Each wing of a toy owl swings on a shoulder hinge, and this piece is the fixed half of it. From the middle of its flat steel seat, an M3 stud and an M3 screw rise at 6 mm to either side, each with a nut 5.5 mm across. The hinge axis runs parallel to that line, 7 mm above the seat. On it, two M3 screws that belong to the wing point inward and end 17 mm from the middle, and their lock nuts face inward at 19.8 mm. A held wing loads one end with 25 N, at up to 30 degrees from level. On one shoulder a plate 24 mm long also lies on top of this piece, between the two hinge points. Make 20,000 a year, for a child to fit.

Two separate lugs would leave their spacing to the child who tightens them. One U-shaped piece fixes it: the lugs' outer faces are 39.2 mm apart, which leaves 0.2 mm of play to each lock nut. Their inner faces are at 18.4 mm, so each hinge screw reaches 1.4 mm beyond its lug, and the 24 mm plate fits between them with room to spare.

It is stamped from 1.2 mm DC01 steel, 9 mm wide. The upward part of the load, 12.5 N, acts on a lug about 10 mm beyond the nut's edge. Even on the section left at the seat's hole that gives about 94 MPa. The level part, 22 N at 6.4 mm above the seat's middle, twists the seat to about 35 MPa. The steel holds both.

The hinge holes are plain and 3.3 mm, since the screws turn in them slowly and under light load. The lugs rise to 11.5 mm and have rounded corners. Tumbling and nickel plating make it smooth to handle and keep rust off.

The part in CadQuery (millimetres):

```python
"""Shoulder bracket. The kit's U bracket: both lugs of a wing's hinge."""

import cadquery as cq

PITCH = 12
HOLE = 3.3  # clears M3
STEEL = 1.2
BEND_R = 1
ANGLE_WIDTH = 9
ANGLE_CORNER = 3
FIRST_HOLE = 7  # from the seat's underside up to the hinge holes; the wing's steel angles have the same measure
HINGE_HALF = 1.5 * PITCH + FIRST_HOLE  # from a wing's middle to the outside of the steel angles that carry its hinge screws
HINGE_PLAY = 0.2  # outside each lug of the shoulder bracket
LOCK_NUT = 4
LUG_HALF = HINGE_HALF - STEEL - LOCK_NUT - HINGE_PLAY  # the shoulder bracket lies between the lock nuts of a wing's pivots

inner, leg = LUG_HALF - STEEL, FIRST_HOLE + ANGLE_WIDTH / 2

gap = (
    cq.Workplane("XY", origin=(0, 0, STEEL))
    .box(2 * inner, 2 * ANGLE_WIDTH, leg, centered=(True, True, False))
    .edges("|Y and <Z")
    .fillet(BEND_R)
)
seat_holes = (
    cq.Workplane("XY")
    .pushPoints([(-PITCH / 2, 0), (PITCH / 2, 0)])
    .circle(HOLE / 2)
    .extrude(STEEL)
)
hinge_holes = (
    cq.Workplane("YZ")
    .center(0, FIRST_HOLE)
    .circle(HOLE / 2)
    .extrude(LUG_HALF, both=True)
)

result = (
    cq.Workplane("XY")
    .box(2 * LUG_HALF, ANGLE_WIDTH, leg, centered=(True, True, False))
    .edges("|Y and <Z")
    .fillet(BEND_R + STEEL)
    .cut(gap)
    .edges("|X and >Z")
    .fillet(ANGLE_CORNER)
    .cut(seat_holes)
    .cut(hinge_holes)
)
```
